Light at 850 nm has to pass between two bare dies on a circuit board and two fibres that lie parallel to it. Taking the board's top and the dies' centre line as datum, the dies sit 1.5 mm apart with their faces 0.2 mm up; the fibre ends are 2.7 mm to one side, 2.25 mm up, also 1.5 apart, in a ferrule with two 0.7 mm holes at 4.6 pitch. A spring clip, 7.0 mm wide inside, comes down from above and hooks on the part's far end, 6.4 mm from the ferrule's face, and the housing's roof is 4.4 mm above the board. The part is aligned once with the laser lit, then fixed for life at 0 to 70 °C; 200,000 a year.

One precision moulding in clear polycarbonate does all the optics, so a single alignment sets both channels. A 45° face above the dies turns the light. At an index of 1.57 the critical angle is 39.6°, so it reflects totally with no coating.

Each channel has a lens below and one at the side, all hyperboloids with a focus of 0.6 mm, which puts the die or the fibre's end in the focus. The lower pair hangs in a vault 0.9 mm high that also covers the dies.

Two pegs, 0.698 in diameter and 1.2 long, place the ferrule with 0.002 mm play, and a slide in the mould forms them with the side lenses. The block is 7.0 x 6.4 mm and 3.65 high, with a 0.6 mm lead-in for the clip's hooks. It stands on a dam round the vault, which leaves a 0.1 mm glue line outside and keeps glue off the lenses.

CAD program (FreeCAD, mm):

```python
"""Lens block. Turns the light between dies and fibres; aligned on the lit laser, then glued.

The board's top lies at z = 3.25 and the dies' centre line at x = 20.8; the fibres come from -x.
"""

import FreeCAD as App
import Part
from FreeCAD import Vector
from math import cos, radians, sin, tan

CARD_Z = 2.25
CARD_T = 1.0
CARD_TOP = CARD_Z + CARD_T
DRAFT = 1
EDGE = 0.3
CORNER = 0.5
GAP = 0.1
LENS_X, LENS_W, LENS_H, OPTIC_DRAFT = (18.1, 24.5), 7.0, 3.65, 0.5
DIE_X, DIE_H, LIGHT_Y, LIGHT_Z = 20.8, 0.2, 0.75, 5.5
INDEX, FOCUS, LENSLET_H = 1.57, 0.6, 0.1  # each lens is a hyperboloid with a die or a fibre's end in its focus
VAULT_X, VAULT_W, VAULT_H = (19.6, 23.5), 4.6, DIE_H + FOCUS + LENSLET_H
DAM, GLUE_GAP = 0.4, 0.1  # the block stands on a dam round the vault, in a glue line that gives with heat
MIRROR_W, MIRROR_LOW, MIRROR_ROOM, PORT_W, PORT_H = 3.6, 5.15, 1.5, 3.0, 0.8
PEG_L = 1.2
PEG_D, PEG_PLAY, PEG_PITCH = 0.7, 0.002, 4.6  # the sizes of an MT ferrule's holes and pins, IEC 61754-5
CLIP_R = 0.6
CLIP_LEAD = 0.6
SIDES = (-1, 1)


def pad(xs, width, z_from, z_to, r, end_r=0, taper=DRAFT):
    """A rectangle between xs, extruded with draft from z_from to z_to; r rounds its corners, end_r its end."""
    height = abs(z_to - z_from)
    inset = height * tan(radians(taper))
    # a wedge narrows along y, so it is turned to stand along z
    block = Part.makeWedge(xs[0], 0, -width / 2, -width / 2 + inset, xs[0] + inset,
                           xs[1], height, width / 2, width / 2 - inset, xs[1] - inset)
    block = block.rotated(Vector(0, 0, 0), Vector(1, 0, 0), 90 if z_to > z_from else -90)
    block = block.translated(Vector(0, 0, z_from))
    corners = [e for e in block.Edges if abs(e.Vertexes[0].Z - e.Vertexes[1].Z) > height / 2]
    block = block.makeFillet(r, corners)
    if end_r:
        end = max(block.Faces, key=lambda f: f.CenterOfMass.z)
        block = block.makeFillet(end_r, end.Edges)
    return block


def across(points, width):
    """A side view (x, z), extruded over width, half to each side."""
    outline = [Vector(x, -width / 2, z) for x, z in points]
    return Part.Face(Part.makePolygon(outline + outline[:1])).extrude(Vector(0, width, 0))


top, vault = CARD_TOP + LENS_H, CARD_TOP + VAULT_H
lens = pad((LENS_X[0] - 1, LENS_X[1]), LENS_W, CARD_TOP + GLUE_GAP, top, r=CLIP_R, taper=OPTIC_DRAFT)
lens = lens.cut(Part.makeBox(2, 2 * LENS_W, 2 * top, Vector(LENS_X[0] - 2, -LENS_W, -top / 2)))
lens = lens.cut(across([(LENS_X[1] - CLIP_LEAD, top), (LENS_X[1], top), (LENS_X[1], top - CLIP_LEAD)], 2 * LENS_W))
lens = lens.fuse(pad((VAULT_X[0] - DAM, VAULT_X[1] + DAM), VAULT_W + 2 * DAM, CARD_TOP + GLUE_GAP, CARD_TOP,
                     r=CORNER + DAM))
lens = lens.cut(pad(VAULT_X, VAULT_W, CARD_TOP, vault, r=CORNER, end_r=EDGE))

# 45 degree mirror over the dies, a lens on each side of it for each fibre, and the ferrule's pegs
mirror = across([(DIE_X + LIGHT_Z - top, top), (DIE_X + LIGHT_Z - MIRROR_LOW, MIRROR_LOW),
                 (DIE_X + MIRROR_ROOM, MIRROR_LOW), (DIE_X + MIRROR_ROOM + GAP, top)], MIRROR_W)
port = Part.makeBox(FOCUS + LENSLET_H, PORT_W, PORT_H, Vector(LENS_X[0], -PORT_W / 2, LIGHT_Z - PORT_H / 2))
lens = lens.cut(mirror).cut(port)

reach = [(a, FOCUS * (INDEX - 1) / (INDEX * cos(a) - 1)) for a in map(radians, range(0, 30, 5))]
rays = [Vector(d * sin(a), 0, d * cos(a)) for a, d in reach]
curve = Part.BSplineCurve()
curve.interpolate(rays)
back = Part.makePolygon([rays[-1], Vector(0, 0, rays[-1].z), rays[0]])
profile = Part.Face(Part.Wire([curve.toShape()] + back.Edges))
lenslet = profile.revolve(Vector(0, 0, 0), Vector(0, 0, 1), 360)
for s in SIDES:
    lens = lens.fuse(lenslet.translated(Vector(DIE_X, s * LIGHT_Y, CARD_TOP + DIE_H)))
    turned = lenslet.rotated(Vector(0, 0, 0), Vector(0, 1, 0), 90)
    lens = lens.fuse(turned.translated(Vector(LENS_X[0], s * LIGHT_Y, LIGHT_Z)))

pegs = [
    Part.makeCylinder((PEG_D - PEG_PLAY) / 2, PEG_L, Vector(LENS_X[0], s * PEG_PITCH / 2, LIGHT_Z), Vector(-1, 0, 0))
    for s in SIDES
]
lens = lens.fuse(pegs).removeSplitter()
tips = [e for e in lens.Edges if e.CenterOfMass.x < LENS_X[0] - PEG_L + GAP / 2]
lens = lens.makeChamfer(GAP, tips)

result = lens
Part.show(result)
```
